- Lines up two round pieces of a small gripper, a hub below and a shank above, while four screws in clearance holes clamp them face to face.
- Datum: the hub's shoulder, z = 0, on the common axis.
- Hub: spigot 36.9 mm across, from z = 0 to 1.5; shoulder 39 mm across.
- Shank: spigot 36.9 mm across, from z = 1.5 to 5.0; shoulder at z = 5.0, also 39 mm across.
- The two spigots must meet, because an O-ring seals between their faces.
- No load once the screws are tight.
- Room: up to 42 mm across.
- Visible from outside, and wiped with neutral cleaner.
- 500 rings a year.

With screws in clearance holes, only this ring centres the joint. Its 37 mm bore leaves 0.1 mm on each 36.9 mm spigot and spans both.

It must never carry the clamping force. The shoulders are 5.0 mm apart and the ring is 4.9 mm high, so the spigot faces always meet first and squeeze the O-ring. A ring taller than 5.0 mm would hold them open.

The outside is 39.5 mm, which gives a 1.25 mm wall and stands 0.25 mm proud of the shoulders. I turn it from 6061-T6 tube, since solid bar would mostly become chips, and break all four edges by 0.3 mm so that it slides on. It is anodised blue.

The model, in FreeCAD:

```python
"""Centring ring."""

import FreeCAD as App
import Part
from FreeCAD import Vector

EDGE = 0.3  # broken edges
RING_D, RING_BORE, RING_H = 39.5, 37, 4.9

ring = Part.makeCylinder(RING_D / 2, RING_H).cut(Part.makeCylinder(RING_BORE / 2, RING_H))
ring = ring.makeChamfer(EDGE, [e for e in ring.Edges if isinstance(e.Curve, Part.Circle)])

result = ring
Part.show(result)
```
